Two of these share the 100 A that leaves a drop-out fuse at its hinge, so 6,000 are needed a year. Each rubs on a round lobe that turns with the fuse.

Dimensions run from the hinge axis, x along the closed fuse away from its upper end, z away from the base. The lobe is 21 mm across, centred at x -3.7, z -5.9 when closed. It must be touched from below, on the side that faces 60° below +x. The contact is fixed to a bracket face at x -26 by two 4 mm rivets at z -46 and -54. It stands in a well 20 mm wide, with the rivets 8 mm from one side wall. The well's floor is at z -59, and its lower corners are cut off by 6 mm.

The same rivets hold a steel spring strip against the contact's back. That strip is 1.2 mm thick, bent 60° on a 5 mm inside radius when the fuse is closed (51.5° when free), and gives most of the 78 N on the lobe. The contact follows the lobe for 3.2 mm. Outdoors, -30 to +70 °C.

Copper carries the current here and the steel strip behind it does the pressing, so the contact can be thin and flexible. It is laser cut from 1 mm CuCr1Zr, slide formed and silvered. At 15 mm wide, each carries 50 / 15 = 3.3 A/mm².

The foot stands upright against the bracket. At z -31 the strip bends 56.5° and rises at 33.5°. The closed lobe presses it down to 30°, where it lies tangent to the lobe and ends about 4 mm past the point of touch. The bend's inside radius is 6.2 mm, the steel strip's 5 mm plus its 1.2 mm thickness, so the two nest.

The free bend is 3.5° short of the 60° that the strip has under load. A contact formed to 60° would only just touch the closed lobe, and its own share of the 78 N, about 10 N, would be missing. Formed to 56.5°, it is pressed down by about 2 mm, which gives that share. The model shows the free shape, to which the forming tool is set.

The upper rivet sits about 11 mm below the start of the bend. That length of upright flexes too, which helps the contact follow the lobe.

The foot's lower corners are cut by 6 mm, since a square corner would foul the well. The foot ends 0.5 mm above the well's floor, and its rivet holes are 4.1 mm.

The model, in CadQuery:

```python
"""Lower contact, in its free shape, which the closed lobe presses down."""

from math import cos, radians, sin
import cadquery as cq


def polar(r, angle, start=(0, 0)):
    return (start[0] + r * cos(radians(angle)), start[1] + r * sin(radians(angle)))


def turned(point, angle):
    """A point of a frame that is turned by angle."""
    return polar(point[1], angle + 90, polar(point[0], angle))


RIVET_PLAY = 0.1
LOBE_R = 10.5
LOBE_THROW = 7
LOBE_LEAD = 62
CONTACT_ANGLE = -60
CONTACT_PRELOAD = 3.5  # degrees that the closed lobe presses the contact down, for its own 10 N
LOBE_REACH = LOBE_THROW * cos(radians(LOBE_LEAD)) + LOBE_R
WALL_X = (-34, -26)
CONTACT_W = 15
CONTACT_T = 1
BACKUP_T = 1.2
BACKUP_R = 5
CONTACT_TIP = -2.5
CONTACT_RIVETS, CONTACT_RIVET_D, CONTACT_FOOT, CONTACT_CHAMFER = (-46, -54), 4, -58.5, 6


def lower_line(behind):
    """Foot, knee and tip of a line that lies so far behind the lower contact's face."""
    x, reach = WALL_X[1] + behind, LOBE_REACH + behind
    knee = (reach - x * cos(radians(CONTACT_ANGLE))) / sin(radians(CONTACT_ANGLE))
    return [(x, CONTACT_FOOT), (x, knee), turned((reach, CONTACT_TIP), CONTACT_ANGLE)]


def free_line(behind):
    """The same line before the lobe presses it, with its arm turned up about the face's knee."""
    (x, foot), _, tip = lower_line(behind)
    pivot = lower_line(0)[1]
    dx, dz = turned((tip[0] - pivot[0], tip[1] - pivot[1]), CONTACT_PRELOAD)
    tip = (pivot[0] + dx, pivot[1] + dz)
    rise = radians(CONTACT_ANGLE + 90 + CONTACT_PRELOAD)
    knee = tip[1] - (tip[0] - x) * sin(rise) / cos(rise)
    return [(x, foot), (x, knee), tip]


face = free_line(0)
back = free_line(CONTACT_T)
bend_r = BACKUP_R + BACKUP_T

leaf = (
    cq.Workplane("XZ")
    .polyline(face + back[::-1])
    .close()
    .extrude(CONTACT_W / 2, both=True)
)

# the bend, inside and outside
for (x, z), r in ((back[1], bend_r), (face[1], bend_r + CONTACT_T)):
    leaf = leaf.edges(cq.selectors.NearestToPointSelector((x, 0, z))).fillet(r)

leaf = leaf.edges("|X").edges("<Z").chamfer(CONTACT_CHAMFER)

rivet_holes = (
    cq.Workplane("YZ", origin=(WALL_X[1] - 1, 0, 0))
    .pushPoints([(0, z) for z in CONTACT_RIVETS])
    .circle((CONTACT_RIVET_D + RIVET_PLAY) / 2)
    .extrude(CONTACT_T + 2)
)

result = leaf.cut(rivet_holes)
```
